- End rib of a removable tailplane, where it butts against a fin. One design serves both ends.
- Datum: the leading edge, on the chord line; x aft.
- It is bonded inside thin skins. Half the inside height is 11 at x = 80, 9 at x = 111, 6.7 at x = 138 and 5.3 at x = 152.
- A nose strip ends at x = 14; a rear spar begins at x = 152.
- On the chord line it meets a 10 mm spar tube at x = 36, a round plug of 9.8 at x = 80 (left end only), an M4 thumb screw from the fin at x = 111, and a 5 mm locating pin at x = 138.
- The screw's tee nut has a 5.5 x 5.8 barrel and a 15 mm flange.
- Up to 40 N of tail lift, with its twist, passes through this end.
- 300 a year.

This rib is a joint as well as a former, so it is thicker than a plain rib would need to be. In 6 mm birch plywood the tee nut's 5.8 barrel is fully buried. The nut goes in from the inner face, so tightening the thumb screw pulls its flange into the wood and never out of it.

Spar tube and pin stand 102 apart. They take lift and twist between them, and the screw only clamps. The pin's hole is 5.1 for bonding, with about 4 of wood above and below. The spar's hole is 10.2, and the plug is bonded in a 10 mm hole.

I cut no lightening windows, since four holes already use the middle of the rib. The outline stands 0.1 inside the skins for glue, and is cut square at the nose strip and at the rear spar. The laser cuts outline and holes together, so all four stay in line.

CAD program (CadQuery, mm):

```python
"""Tail root rib."""

import math
import cadquery as cq

THICK_PLY = 6
GLUE = 0.1  # bond line
TEE_NUT = {4: (5.5, 15), 5: (6.5, 17), 6: (7.5, 19)}  # barrel, flange
WING_WALL = 0.8
REAR_SPAR_GAP = 3
REAR_SPAR_WIDE = 6
INSERT_BORE = 10
TAIL_CHORD = 205
TAIL_WALL = WING_WALL
TAIL_NOSE = (2, 3)  # the points of the section at which the skins begin, and at which their lap on the nose ends
TAIL_FOIL = {side: [(0, 0), (0, 0.05 * side), (0.2, 0.075 * side), (0.45, 0.055 * side), (0.7, 0.03 * side)] for side in (1, -1)}
ELEVATOR_CHORD = 44
TAIL_SPAR_X = 36
TAIL_SPAR_D = 10
TAIL_PIN_X = 138
TAIL_PIN_D = 5
TAIL_LEAD_X = 80
TAIL_SCREW_X = 111


def bezier(controls, t):
    while len(controls) > 1:
        controls = [a + (b - a) * t for a, b in zip(controls, controls[1:])]
    return controls[0]


def slope(shape, face):
    """How fast the straight rear part of a face (1 upper, -1 lower) rises toward the front."""
    return shape[face][-1][1] / (1 - shape[face][-1][0])


def flat_z(shape, face, ahead, lift):
    """Height of the straight part, so far ahead of the trailing edge, lift outside the skin's inner side."""
    return slope(shape, face) * ahead + face * lift * math.hypot(1, slope(shape, face))


def foil(shape, face, chord, wall, lift):
    """One face of a section, lift outside the skin's inner side: the points of its nose."""
    controls = [cq.Vector(wall + x * (chord - wall), z * (chord - wall)) for x, z in shape[face]]
    steps = [b - a for a, b in zip(controls, controls[1:])]
    nose = []
    for k in range(13):
        p, t = bezier(controls, k / 12), bezier(steps, k / 12).normalized()
        nose.append((p.x - face * lift * t.y, p.y + face * lift * t.x))
    return nose


def rib(shape, wall, chord, short, thick, holes=(), blunt=0):
    """A rib that ends short of the trailing edge, and blunt behind the leading edge."""
    upper, lower = [foil(shape, face, chord, wall, -GLUE) for face in (1, -1)]
    top, bottom = [flat_z(shape, face, short, -GLUE) for face in (1, -1)]
    end = chord - short
    knots = list(range(len(upper)))

    plate = (
        cq.Workplane("XY")
        .moveTo(*upper[0])
        .spline(upper[1:], parameters=knots, includeCurrent=True)
        .lineTo(end, top)
        .lineTo(end, bottom)
        .lineTo(*lower[-1])
        .spline(lower[-2::-1], parameters=knots, includeCurrent=True)
        .close()
        .extrude(thick)
    )
    if blunt:
        nose = cq.Workplane("XY").box(20, 100, thick, centered=(False, True, False))
        plate = plate.cut(nose.translate((wall + blunt + GLUE - 20, 0, 0)))
    for x, z, diameter in holes:
        plate = plate.faces(">Z").workplane(origin=(x, z, 0)).hole(diameter)
    return plate


BLUNT = foil(TAIL_FOIL, 1, TAIL_CHORD, TAIL_WALL, 0)[TAIL_NOSE[1]][0] - TAIL_WALL
SPAR_AHEAD = REAR_SPAR_GAP + REAR_SPAR_WIDE

holes = [(TAIL_SPAR_X, 0, TAIL_SPAR_D + 0.2), (TAIL_LEAD_X, 0, INSERT_BORE), (TAIL_SCREW_X, 0, TEE_NUT[4][0]), (TAIL_PIN_X, 0, TAIL_PIN_D + 0.1)]

result = rib(TAIL_FOIL, TAIL_WALL, TAIL_CHORD, ELEVATOR_CHORD + SPAR_AHEAD, THICK_PLY, holes=holes, blunt=BLUNT)
```
